- Hangs below a robot pedestal's deck and carries the fixed arm of an angle sensor.
- Datum: the deck's underside. The post's centre lies 170 mm from the robot's vertical axis.
- Two M10 screws come down through the deck, 26 mm apart, square to the line towards the axis.
- The sensor's arm is a flat bar 40 mm wide. Its upper face lies 243 mm below the deck.
- That bar has two M8 screws at (10, 10) and (-10, -10) from the post's centre, and two 5 mm dowels at (12, -12) and (-12, 12), seen from above with x pointing away from the robot's axis. The dowels' holes are reamed through bar and post together, once the sensor is centred.
- The load is only about 10 N, but vibration spoils the reading: at least 2 kN/mm sideways at the lower end.
- Inside a closed pedestal, with occasional oil.
- Yearly need: 50.

Stiffness decides this post, since the load is tiny. A solid 40 x 50 mm bar of 6061, 243 mm long, bends least readily across its 50 mm side. In its weaker direction it gives 3 × 69,000 × 266,700 / 243³ = 3.8 kN/mm, nearly twice the need. Steel would be stiffer still but weigh 3.8 kg where this weighs 1.3.

The bar is sawn a little long, its ends are milled square to length, and its sides stay as supplied. An upper end half a degree out of square would move the lower end 2.1 mm, and the M8 screws have only 0.5 mm of play each way in the arm's 9 mm holes for centring the sensor. The upper end has two M10 threads, 23 mm deep. The lower end has two M8 threads on one diagonal and two reamed dowel holes on the other, so all four fit within a 40 mm wide bar. The dowels fix the sensor's place after it has been centred, and the screws only clamp.

CAD program (FreeCAD, mm):

```python
"""Hanger post. Its lower end lies on z = 0 and the deck's underside at z = 243; x points away from the robot's axis."""

import FreeCAD as App
import Part
from FreeCAD import Vector

DECK_Z = 715
DECK_T = 20
FRAME_TOP = DECK_Z - DECK_T
HOUSING_LOW = 545
CRANK_T = 22
CRANK_FORK = 52
CRANK_Z = HOUSING_LOW - CRANK_T
STRAP_T = 6
HANGER_T = 10
HANGER_REACH = 170
HANGER_POST = (40, 50)
DRIVE_PIN = (6, 40)
COUPLING_Z = (3, 27)
COUPLING_HUB = 8
PIN_END = COUPLING_Z[0] + COUPLING_HUB
STRAP_Z = CRANK_Z - CRANK_FORK - STRAP_T
HANGER_Z = STRAP_Z + STRAP_T - DRIVE_PIN[1] + PIN_END
UP = Vector(0, 0, 1)
DOWN = Vector(0, 0, -1)
PITCH = {3: 0.5, 4: 0.7, 5: 0.8, 6: 1, 8: 1.25, 10: 1.5, 12: 1.75, 16: 2}
TAP_DRILL = {d: round((d - p) * 20) / 20 for d, p in PITCH.items()}


def tapped(size, points, way, depth):
    holes = []
    for p in points:
        thread = Part.makeCylinder(size / 2, depth, Vector(*p), way)
        pilot = Part.makeCylinder(TAP_DRILL[size] / 2, depth + 2 * PITCH[size], Vector(*p), way)
        holes += [thread, pilot]
    return holes


def reamed(d, points, way, depth):
    return [Part.makeCylinder(d / 2, depth, Vector(*p), way) for p in points]


def both(v):
    return -v, v


HANGER_POST_SCREW = 13
HANGER_POST_L = FRAME_TOP - HANGER_Z - HANGER_T
HANGER_SCREWS = [(HANGER_REACH + v, v, 0) for v in both(10)]
HANGER_DOWELS = [(HANGER_REACH + v, -v, 0) for v in both(12)]
HANGER_POST_HOLES = [
    *tapped(10, [(0, y, HANGER_POST_L) for y in both(HANGER_POST_SCREW)], DOWN, 23),
    *tapped(8, [(x - HANGER_REACH, y, z) for x, y, z in HANGER_SCREWS], UP, 22),
    *reamed(5, [(x - HANGER_REACH, y, z) for x, y, z in HANGER_DOWELS], UP, 11),
]

width, depth = HANGER_POST
post = Part.makeBox(width, depth, HANGER_POST_L, Vector(-width / 2, -depth / 2, 0))

result = post.cut(HANGER_POST_HOLES).removeSplitter()
Part.show(result)
```
